We need the piece that takes drive from a servo shaft to the cam of a strain-wave reducer. Heights are from the motor's face.

- Shaft: Ø11, shoulder at 4 mm, end at 30 mm, M4 thread in the end. Its 4 mm key runs from 5.5 to 19.5 mm and stands 1.6 mm proud.
- Coupling ring: Ø31 outside, bore 20, underside at 21 mm. Two jaws reach 2.5 mm lower, with faces 24 mm apart, and must be driven there.
- Cam: bore 20, from 23 to 30.5 mm. It centres itself and needs 0.15 mm of radial freedom. A washer on the shaft's end will retain it, with 0.1 mm of end play.

Torque is 1.9 N m at motor peak and about 3 N m in a crash, at up to 5,000 rpm, in grease. There is Ø50 of room. 600 a year.

The hub must be clamped on the shaft, drive the ring, and leave the cam free. I turn it from C45, broach the keyway and mill the flats; blackening is enough in grease.

It starts on the shaft's shoulder and ends at 30.6 mm. That is 0.6 mm beyond the shaft, so the end washer clamps the hub and not the shaft. It is also 0.1 mm above the cam, which sets the end play.

The body is Ø19.7, leaving the cam its 0.15 mm all round. A Ø31 collar, 4 mm thick with its top at 21 mm, backs the coupling ring. Two flats 24 mm apart on that collar take the jaws, which cover 2.5 mm of its height.

At 3 N m the key carries 3 / 0.0055 = 545 N. On about 10 × 1.6 mm of flank that is 34 MPa, so the keyway is no concern in this steel.

CAD program (CadQuery, mm):

```python
"""Shoulder hub."""

import cadquery as cq

LEAD_IN = 0.5
SHAFT = 11
SHAFT_L = 30
KEY = 4
SHAFT_SHOULDER = 4
REDUCER_D = 90
SPLINE_H = 8.5
BORE = 20
OLDHAM_D = 31
FLATS = 24
CAM_FACE = 1
CAM_END_PLAY = 0.1
HUB_FLANGE_T = 4
OLDHAM_T = 2
OLDHAM_FLOAT = 0.15  # radial freedom for the cam, which centres itself in its mesh
PLATE_H = 24
SPLINE_SEAT_FLOOR = PLATE_H - 2

HUB_FACE = CAM_FACE - OLDHAM_T
KEYWAY_REACH = SHAFT / 2 + 0.4 * KEY + 0.2  # DIN 6885


def hub(web):
    """Keyed to the motor shaft; its two flats drive the wave generator's Oldham ring. z = 0 is the circular spline's face, web above the motor's face (22 mm here)."""
    top, bottom, back = SPLINE_H + CAM_END_PLAY, SHAFT_SHOULDER - web, HUB_FACE - HUB_FLANGE_T
    flange = (
        cq.Workplane("XY")
        .workplane(offset=back)
        .circle(OLDHAM_D / 2)
        .extrude(HUB_FLANGE_T)
        .faces("<Z or >Z")
        .edges()
        .chamfer(0.3)
    )
    keyway = cq.Workplane("XY").box(KEYWAY_REACH, KEY, 2 * SHAFT_L, centered=(False, True, True))
    flats = cq.Workplane("XY").box(REDUCER_D, FLATS, 2 * SHAFT_L)
    return (
        cq.Workplane("XY")
        .workplane(offset=bottom)
        .circle(BORE / 2 - OLDHAM_FLOAT)
        .extrude(top - bottom)
        .faces("<Z or >Z")
        .edges()
        .chamfer(LEAD_IN)
        .union(flange)
        .faces(">Z")
        .workplane()
        .hole(SHAFT)
        .faces("<Z or >Z")
        .edges(cq.selectors.RadiusNthSelector(0))
        .chamfer(0.3)
        .cut(keyway)
        .intersect(flats)
    )


result = hub(SPLINE_SEAT_FLOOR)
```
